- One half of a skirt that keeps fingers and litter out of the gears under a lifting turntable. Two halves close the ring; they go on from the sides, once the gears are in place.
- Datum: the turning axis and the lifting platform's top face.
- Platform, 15 thick: its edge has flats 250 ahead, 284 behind and 205 to each side. The end flats reach at least 30 from the centreline; the side flats run from 160 to 215 ahead and from 175 to 215 behind. The front corners are rounded to a radius of 35.
- Gears inside: 201 in radius, and a pinion out to 267 behind.
- Turning plate: underside 45 above the datum, always.
- Fixed deck cover, 2 thick: underside 38 above the datum with the lift down. The platform travels from 2 below that position to 62 above it.
- The cover's opening follows the skirt with 5 mm of air. No wider gap may open at any height. 600 a year.

The skirt rides with the platform and has to bridge plate and deck at both ends of travel. Its top stands 3 mm under the turning plate. At the upper stop its lower edge must still hang below the cover, which takes 66 mm; I make it 70, so 4 mm stay covered.

It carries nothing, so 1.5 mm DC01 sheet is enough, laser-cut, bent and powder-coated. Each half is a shallow U, 537 mm long outside, that lies against the platform's flats. Corners cut at 45° need four bends of 45° and no rolling. Each half stops 0.5 mm short of the middle, so the two never fight each other.

Four M4 screws hold each half to the platform's edge, two on the side and two on the ends. Their holes are 5.5 mm, to absorb what the bends are off.

The part in FreeCAD (millimetres):

```python
"""Lift guard, drawn as the left half: X ahead, Y up.

The origin lies midway between the skirt's ends, 17 behind the turning axis, and 7.5 below the platform's top face. The right half is the same piece, turned half round.
"""

import FreeCAD as App
import Part
from FreeCAD import Vector

GAP = 1
PLATE_Z = 435
CLEAR = {3: 3.4, 4: 4.5, 5: 5.5, 6: 6.6, 8: 9, 10: 11, 12: 13.5, 16: 17.5}
LIFT_T = 15
RING_H = 40
RING_STEP = 5
PLATFORM_NOSE, PLATFORM_TAIL, PLATFORM_SIDE = 250, 284, 205
GUARD_H, GUARD_T, GUARD_CORNER, GUARD_TOP = 70, 1.5, 20, PLATE_Z - 3  # a skirt round platform and gears, which stays in the deck's opening over the whole stroke
GUARD_L = PLATFORM_NOSE + PLATFORM_TAIL + 2 * GUARD_T
GUARD_W = 2 * (PLATFORM_SIDE + GUARD_T)
GUARD_SIDE_HOLE, GUARD_END_HOLE = 187, 18
PLATFORM_TOP = PLATE_Z - RING_H - RING_STEP
PLATFORM_Z = PLATFORM_TOP - LIFT_T
SIDES = (1, -1)
GUARD_HOLES = [hole for s in SIDES for hole in (
    (Vector(s * GUARD_SIDE_HOLE, 0, -GUARD_W / 2), Vector(0, 0, 1)),
    (Vector(s * GUARD_L / 2, 0, -GUARD_END_HOLE), Vector(-s, 0, 0)),
)]
GUARD_HALF = [(GUARD_L / 2 - GUARD_CORNER, -GUARD_W / 2), (GUARD_L / 2, GUARD_CORNER - GUARD_W / 2), (GUARD_L / 2, -GAP / 2)]
GUARD_FOLD = ([(-x, z) for x, z in GUARD_HALF[::-1]] + GUARD_HALF, GUARD_T, 2)


def folded(line, t, r, height):
    """A folded sheet, down from its section on the XZ plane; the line runs along the outside of the bends."""
    points = [Vector(x, 0, z) for x, z in line]
    ways = [(b - a).normalize() for a, b in zip(points, points[1:])]
    lefts = [Vector(-w.z, 0, w.x) for w in ways]
    backs = [p + (a + b) * (t / (1 + a.dot(b))) for p, a, b in zip(points, lefts[:1] + lefts, lefts + lefts[-1:])]
    section = Part.Face(Part.makePolygon(points + backs[::-1] + points[:1]))
    sheet = section.extrude(Vector(0, -height, 0))
    for corners, radius in ((backs[1:-1], r), (points[1:-1], r + t)):
        middles = [p + Vector(0, -height / 2, 0) for p in corners]
        bends = [e for e in sheet.Edges if any(e.CenterOfMass.distanceToPoint(m) < 0.01 for m in middles)]
        sheet = sheet.makeFillet(radius, bends)
    return sheet


part = folded(*GUARD_FOLD, GUARD_H).translated(Vector(0, GUARD_TOP - PLATFORM_Z - LIFT_T / 2, 0))
for place, way in GUARD_HOLES:
    part = part.cut(Part.makeCylinder(CLEAR[5] / 2, GUARD_T, place, way))  # wide, for what the bends are off

result = part
Part.show(result)
```
